Two parallel shafts, 120 mm apart, must rock together to raise a scanner's magnet bridge. The hand lever turns only the rear one, so a link on each side passes the motion to the front.

Each shaft has an arm that stands upright at mid-stroke and swings 16 degrees to each side. The link joins the arms 18 mm from the shafts' axes, on shoulder screws with a shoulder 8 mm across and 6 mm long. Sleeves 19 mm across surround the shafts right below the link. Above, cables leave 7.5 mm from the screws' axes at their highest.

The front shaft lifts 2.5 kN on arms of the same 18 mm, and the two links share it in compression. Expect damp, little grease and a few strokes a day. 160 a year.

Equal arms mean that the links carry the same 2.5 kN as the lift, 1,250 N each. On an 8 mm shoulder and 5.8 mm of thickness that is 27 MPa, light for phosphor bronze. The link is therefore its own bearing, with no bushes to press in, and it doesn't rust.

The sleeves and the cables limit the width. At the ends of the swing the screws are 17.3 mm above the shafts' axes. A link 14 mm wide then clears the sleeves by 17.3 − 7 − 9.5 = 0.8 mm, and the cables by 0.5 mm. The thickness of 5.8 mm leaves 0.2 mm of side play under the screw heads.

Buckling is no concern: over 120 mm this section holds about 17 kN. The link is a flat bar with round ends, milled from plate, with both holes reamed 8 mm at 120 mm centres.

The part in OpenSCAD (millimetres):

```openscad
// Lift link.

$fn = 96;

eps = 0.01;

LEAD = 0.3;  // lead-in chamfer
LINK_THICK = 5.8;
SHOULDER_D = 8;
ROCK_X = [-77, 43];
LINK_WIDTH = 14;

length = ROCK_X[1] - ROCK_X[0];

module slot(a, b, width) {
    hull()
        for (p = [a, b])
            translate(p) circle(d = width);
}

// A fitting hole down from z = 0, with a lead-in at its mouth.
module reamed(d, end, lead = LEAD) {
    translate([0, 0, -end - eps])
        cylinder(d = d, h = end + 2 * eps);
    translate([0, 0, -lead])
        cylinder(r1 = d / 2, r2 = d / 2 + lead + eps, h = lead + eps);
}

difference() {
    linear_extrude(LINK_THICK)
        slot([0, 0], [length, 0], LINK_WIDTH);
    for (x = [0, length])
        translate([x, 0, LINK_THICK])
            reamed(SHOULDER_D, LINK_THICK);
}
```
